This is the lower housing of an air gripper; it closes the cylinder above and guides two jaws. Depths count from the joint face. Above is a 50 mm bore at 6 bar, in a body 90 mm across with M5 threads at (±33, ±18) and a 6 mm pin hole at (-38, 0). A 16 mm piston rod passes through in a 22 × 16 mm bush with an O-ring behind it, and pushes a cam, 10 mm thick, 77.9 mm wide along y and 38 high, whose top starts at depth 12 and moves 18 down. The jaws slide along y on feet 43.9 × 9.9 mm and 36 mm long, with 24 mm wide ears that reach up beside the cam; a pin through each jaw's ears, at depth 40, runs in a slot of the cam and moves the jaw 10 mm. A keeper plate 8 mm thick closes the underside but for a window, 26 mm wide and 82 mm along y, for cam and jaws. Fingers 50 mm long press with about 430 N. The jaws need greasing. Twelve a year.

I mill the case from 6061, 62 mm high, and let one part do the sealing and the guiding, so that rod, cam and jaws share one axis.

On top, a spigot 11 mm high enters the cylinder with 0.04 mm of play, and a groove round it takes a face O-ring. The bush is pressed in from the spigot's end, with the rod's O-ring in a gland behind it.

From below, a pocket 26 × 78 mm and 51 deep takes cam and ears. Its end walls guide the cam with 0.1 mm of play, so the rod carries no side load. Across the mouth runs a slot 44 × 10 mm for the jaws' feet; the keeper makes it a T-guide. A finger's 430 N tilts its jaw with about 33 N·m, and the cam, which pushes the jaw inward with up to 1.06 kN 17 mm above the foot's middle, adds 18 N·m. That makes 51 N·m, or some 2.1 kN at each end of the foot, spread over lands 9 mm wide.

The M5 screws pass right through, outside the slot. A grease nipple on one bevel feeds the pocket.

The model, in build123d:

```python
"""Jaw case."""

from build123d import *

UP = (0, 0, 1)
LOW = (Align.CENTER, Align.CENTER, Align.MIN)
HIGH = (Align.CENTER, Align.CENTER, Align.MAX)
PITCH = {3: 0.5, 4: 0.7, 5: 0.8, 6: 1, 8: 1.25, 10: 1.5}
CLEAR = {3: 3.4, 4: 4.5, 5: 5.5, 6: 6.6, 8: 9, 10: 11, 14: 14.5, 25: 25.5, 32: 32.5}
LEAD_IN = 0.5
SPIGOT_PLAY = 0.04
DOWEL = 6
DOWEL_HOLE = 16
PRESS = 0.02  # twice the scatter of pin and reamer
DOWEL_SEAT = DOWEL - PRESS
HEAD_W = 90
AIRWAY = 3
SEAL_DEEP = 1.5
SEAL_WIDE = 2.65
FACE_SEAL = 58
BODY_BEVEL = 22
PISTON_D = 50
SPIGOT = 11
BUSH_OD, BUSH_L, ROD_GLAND, ROD_HOLE = 22, 16, 19.5, 16.5  # the rod's O-ring is squeezed 12%
CASE_H = 62
POCKET_X = 26
POCKET_Y = 78
POCKET_R = 7
POCKET_H = 51
GUIDE_W = 44
GUIDE_H = 10
CASE_SCREWS = [(a * 33, b * 18) for a in (-1, 1) for b in (-1, 1)]
CASE_DOWEL = (-38, 0)
FLUTE_W, FLUTE_DEEP, FLUTE_H, FLUTE_R, NIPPLE_Z, NIPPLE_THREAD = 20, 10, 40, 6, -42, 8  # the nipple counts from the case's top


def at(point, way=UP, along=None):
    """A place at point whose z axis points that way, and whose x axis points along."""
    return Plane(point, x_dir=along, z_dir=way).location


def outline(corners):
    """A flat shape through corners (x, y) or (x, y, radius)."""
    with BuildSketch() as sketch:
        with BuildLine():
            Polyline([c[:2] for c in corners], close=True)
        make_face()
        for x, y, radius in (c for c in corners if len(c) > 2):
            fillet(sketch.vertices().sort_by_distance((x, y, 0))[0], radius)
    return sketch.sketch


def fourfold(quarter):
    """The corners of a shape that is symmetric both ways, from those of its first quarter."""
    upper = [*quarter, *[(-x, y, *r) for x, y, *r in quarter[::-1]]]
    return [*upper, *[(x, -y, *r) for x, y, *r in upper[::-1]]]


def bevelled(length, width, bevel):
    return fourfold([(length / 2, width / 2 - bevel), (length / 2 - bevel, width / 2)])


def prism(corners, start, end, plane=Plane.XY, mode=Mode.ADD):
    """Extrudes an outline between two heights over a plane."""
    extrude(plane.offset(start) * outline(corners), amount=end - start, dir=plane.z_dir, mode=mode)


def rod(d, start, end, mode=Mode.ADD):
    with Locations((0, 0, min(start, end))):
        Cylinder(d / 2, abs(end - start), align=LOW, mode=mode)


def bore(d, depth, lead_in=0):
    """A flat-bottomed hole down from each current location."""
    Cylinder(d / 2, depth, align=HIGH, mode=Mode.SUBTRACT)
    if lead_in:
        Cone(d / 2, d / 2 + lead_in, lead_in, align=HIGH, mode=Mode.SUBTRACT)


def tapped(d, depth):
    """A blind thread, drilled three pitches deeper."""
    bore(d, depth)
    bore(d - PITCH[d], depth + 3 * PITCH[d])


def face_groove():
    """The groove for an O-ring 58 x 2 in the face z = 0."""
    with BuildSketch() as ring:
        Circle(FACE_SEAL / 2 + SEAL_WIDE)
        Circle(FACE_SEAL / 2, mode=Mode.SUBTRACT)
    return ring.sketch


OCTAGON_OUTLINE = bevelled(HEAD_W, HEAD_W, BODY_BEVEL)
POCKET_OUTLINE = fourfold([(POCKET_X / 2, POCKET_Y / 2, POCKET_R)])
FLUTE_OUTLINE = [(x - HEAD_W / 2, y, r) for x, y, r in fourfold([(FLUTE_DEEP, FLUTE_W / 2, FLUTE_R)])]
NIPPLE_AT, NIPPLE_WAY, GREASE_WAY = ((HEAD_W - BODY_BEVEL) / 2, (HEAD_W - BODY_BEVEL) / 2, NIPPLE_Z), (1, 1, 0), 32

with BuildPart() as case:
    prism(OCTAGON_OUTLINE, -CASE_H, 0)
    rod(PISTON_D - SPIGOT_PLAY, 0, SPIGOT)
    extrude(face_groove(), amount=-SEAL_DEEP, mode=Mode.SUBTRACT)
    Hole(ROD_HOLE / 2)
    with Locations((0, 0, SPIGOT)):
        bore(BUSH_OD - PRESS, BUSH_L, LEAD_IN)
        bore(ROD_GLAND, BUSH_L + SEAL_WIDE)
    prism(POCKET_OUTLINE, -CASE_H, POCKET_H - CASE_H, mode=Mode.SUBTRACT)
    prism(FLUTE_OUTLINE, -CASE_H, FLUTE_H - CASE_H, mode=Mode.SUBTRACT)
    with Locations((0, 0, -CASE_H)):
        Box(GUIDE_W, HEAD_W, GUIDE_H, align=LOW, mode=Mode.SUBTRACT)
    with Locations(*CASE_SCREWS):
        Hole(CLEAR[5] / 2)
    with Locations(CASE_DOWEL):
        bore(DOWEL_SEAT, DOWEL_HOLE)
    with Locations(at(NIPPLE_AT, NIPPLE_WAY)):
        tapped(6, NIPPLE_THREAD)
        bore(AIRWAY, GREASE_WAY)

result = case.part
```
